- Carries the stored cable of a car charging station on a house wall. The user lifts the loops off upward and lays them back; they must not slide off the front.
- Saddle: an arched seat of 1.5 mm galvanised steel sheet, permanently joined to this part. Its two lower edges lie 98 mm apart on one level plane and run from 6.5 to 103.5 mm off the wall. Its crown is 11 mm above that plane.
- Cable: four jackets, each 17 mm across, side by side over the crown.
- Worst load: a 250 N tug downward on the outermost jacket, 95 mm off the wall.
- The installer fixes it from the front, alone, before the cable is hung.
- Screws: two of 6.3 × 60 mm with round heads, 12 mm across and 5.2 mm high, and one countersunk, 6 × 60 mm with a 12 mm head.
- Nothing may stand more than 125 mm off the wall.
- Outdoors, -25 to 40 °C, in plain view; no water may stand under the saddle.
- 4,000 a year.

The load is a 250 N tug 95 mm off the wall, so the back plate's bending sets the sheet. I fold one channel, open upward, from 3 mm galvanised steel: laser-cut, bent, then welded to the saddle and powder coated. Its upturned front keeps the loops on.

The top screw sits 59 mm above the heel and sees 250 × 95 / 59 = 403 N. At the heel that gives 403 × 59 / (110 × 3² / 6) = 144 MPa. Across the keyhole entries 84 mm of width is left, and the stress is about the same. Sheet of 2 mm would see 324 MPa. Even 144 MPa leaves little or no margin in this steel, so a pull test must confirm it.

Two keyholes drop over screws set beforehand, so one person can hang it. The top screw is driven through a window in the front. Its head is countersunk, so the loops do not catch on it. An 8 mm hole drains the floor under the saddle.

The model, in OpenSCAD:

```openscad
// Hanger, as it hangs: x along the wall, y up from the floor's underside, z out from the wall.
// The saddle stands on the floor's upper face, y = 3.

$fn = 96;

HANGER = 110;
HANGER_T = 3;
HANGER_WINDOW = [28, 21, 32];  // width, eaves, ridge
HANGER_WINDOW_Y = 42;
HANGER_SCREW = [0, 65];  // a flush screw takes the pull, and is driven through the window
HANGER_HOLE = 8;
HANGER_SINK = 12;
KEYHOLES = [[-22, 29], [22, 29]];  // their screws are set first; behind the cable
KEYHOLE_D = 13;
KEYHOLE_W = 7;
KEYHOLE_DROP = 9;
DRAIN_D = 8;  // under the saddle
CORNER_R = 1.5;  // free corners of the two plates
eps = 0.01;

// Area within a U-bend, inset from its outside, with corners of radius r.
module bend(inset, r, end) {
    hull() {
        for (y = [inset + r, HANGER - inset - r])
            translate([inset + r, y]) circle(r);
        translate([end - 1, inset]) square([1, HANGER - 2 * inset]);
    }
}

// Section of the bent sheet, open towards +x.
module folded(t) {
    difference() {
        bend(0, 2 * t, HANGER + 1);
        bend(t, t, HANGER + 2);
    }
}

// Outline of the hanger from the front, with its free corners rounded.
module plan() {
    hull() {
        translate([-HANGER / 2, -1]) square([HANGER, 1]);
        for (x = [-1, 1])
            translate([x * (HANGER / 2 - CORNER_R), HANGER - CORNER_R]) circle(CORNER_R);
    }
}

module gable(wide, eaves, ridge) {
    r = wide / 14;
    offset(r = r) offset(delta = -r)
        polygon([[-wide / 2, 0], [wide / 2, 0], [wide / 2, eaves], [0, ridge], [-wide / 2, eaves]]);
}

// Keyhole with the screw's final seat at the origin.
module keyhole() {
    translate([0, -KEYHOLE_DROP]) circle(d = KEYHOLE_D);
    hull()
        for (y = [-KEYHOLE_DROP, 0])
            translate([0, y]) circle(d = KEYHOLE_W);
}

// Countersunk hole down from the origin.
module countersink_hole(d, sink, deep) {
    h = (sink - d) / 2;
    translate([0, 0, -deep - eps]) cylinder(d = d, h = deep + 2 * eps);
    translate([0, 0, -h]) cylinder(r1 = d / 2, r2 = sink / 2 + eps, h = h + eps);
}

module hanger() {
    difference() {
        intersection() {
            rotate([90, 0, 90])
                linear_extrude(HANGER + 2, center = true) folded(HANGER_T);
            translate([0, 0, -1]) linear_extrude(HANGER + 2) plan();
        }

        // window
        translate([0, HANGER_WINDOW_Y, HANGER - HANGER_T - eps])
            linear_extrude(HANGER_T + 2 * eps)
                gable(HANGER_WINDOW[0], HANGER_WINDOW[1], HANGER_WINDOW[2]);

        // keyholes
        for (p = KEYHOLES)
            translate([p[0], p[1], -eps])
                linear_extrude(HANGER_T + 2 * eps) keyhole();

        // screw
        translate([HANGER_SCREW[0], HANGER_SCREW[1], HANGER_T])
            countersink_hole(HANGER_HOLE, HANGER_SINK, HANGER_T);

        // drain
        translate([0, -eps, HANGER / 2])
            rotate([-90, 0, 0]) cylinder(d = DRAIN_D, h = HANGER_T + 2 * eps);
    }
}

hanger();
```
